Users watch a pipetting machine through its door, whose aluminium frame needs a clear pane behind it, held by foam tape 10 mm wide and 0.6 mm thick. From the door's centre and the bench, the window reaches ±282 mm and from 147 to 696 mm, and the frame leaves room to ±297 mm and from 117 to 730 mm. Four hinge studs at ±246 and ±282 mm, 702 mm up, carry sleeves 12 mm across and 3 mm long, which set the distance from the frame to a steel strip behind the pane; two handle screws at ±172 mm, 145 mm up, have heads 9.5 mm across and 2.75 mm high. Steel discs for two 6 N magnets are glued on at ±257 mm, 131 mm up. The door hangs on friction hinges 720 mm up, so weight counts; it is wiped with 70% ethanol at 15 to 35 °C, and 300 are made a year.

The pane must be clear, light and proof against ethanol. Acrylic crazes, and glass of the same size would weigh 1.1 kg more, which adds 1.1 × 9.81 × 0.3 = 3.2 N m at the hinges. Polycarbonate sheet, routed to shape, weighs 1.0 kg.

With the tape, 2.4 mm of pane makes up the sleeves' 3 mm. The hinges' clamping force then passes through the sleeves, and the handle's screw heads stay below the pane's rear face.

The holes are 12.5 mm at the handle's two screws and 13 mm at the four studs. The outer ones lie 282 mm to the side of the pane's middle and 279 mm above it, so 397 mm away. From 20 to 35 °C the pane outgrows the aluminium there by about 397 × 0.000047 × 15 = 0.28 mm, but holes of 12.5 mm would leave only 0.25 mm around the sleeves, and the last 0.03 mm would load the pane at their edges. Holes of 13 mm leave 0.5 mm.

It measures 584 × 602 mm. At the sides it overlaps the window by 10 mm, the tape's width. At the bottom it overlaps by 25 mm, which gives the steel discs a seat, and at the top by 28 mm, for the hinges.

The model, in CadQuery:

```python
"""Door pane."""

import cadquery as cq


def about(middle, pitch, count=2):
    return tuple(middle + pitch * (i - (count - 1) / 2) for i in range(count))


PLATE = 1.9
PANE = 2.4
HEIGHT = 730
DOOR_PANE = (-292, 292, 122, 724)  # left, right, bottom, top
HINGE_STRIP = (-294, 294)  # left, right
HINGE_LONG = 60
HINGE_BARREL = 16
HINGE_HOLES = 36
HINGE_X = about(0, HINGE_STRIP[1] - HINGE_STRIP[0] - HINGE_LONG)  # the outer studs stand over the stiles
HINGE_Z = HEIGHT - PLATE - HINGE_BARREL / 2
HINGE_HOLES_X = sum((about(x, HINGE_HOLES) for x in HINGE_X), ())
HANDLE = (135, 155)  # bottom, top
STUD_HOLE = 13  # the pane outgrows the frame by 0.28 at the outer sleeves, which are 12 across
HANDLE_HOLE = 12.5

left, right, bottom, top = DOOR_PANE

# The pane's origin is the middle of its underside.
DOOR_STUDS = [(x, HINGE_Z - HINGE_HOLES / 2 - bottom) for x in HINGE_HOLES_X]
HANDLE_SCREWS = [(x, sum(HANDLE) / 2 - bottom) for x in about(0, 344)]

result = (
    cq.Workplane("XZ", origin=(0, PANE / 2, 0))
    .center(0, (top - bottom) / 2)
    .rect(right - left, top - bottom)
    .extrude(PANE)
    .edges("|Y")
    .fillet(5)
    .faces("<Y")
    .workplane(origin=(0, 0, 0))
    .pushPoints(DOOR_STUDS)
    .hole(STUD_HOLE)
    .pushPoints(HANDLE_SCREWS)
    .hole(HANDLE_HOLE)
)
```
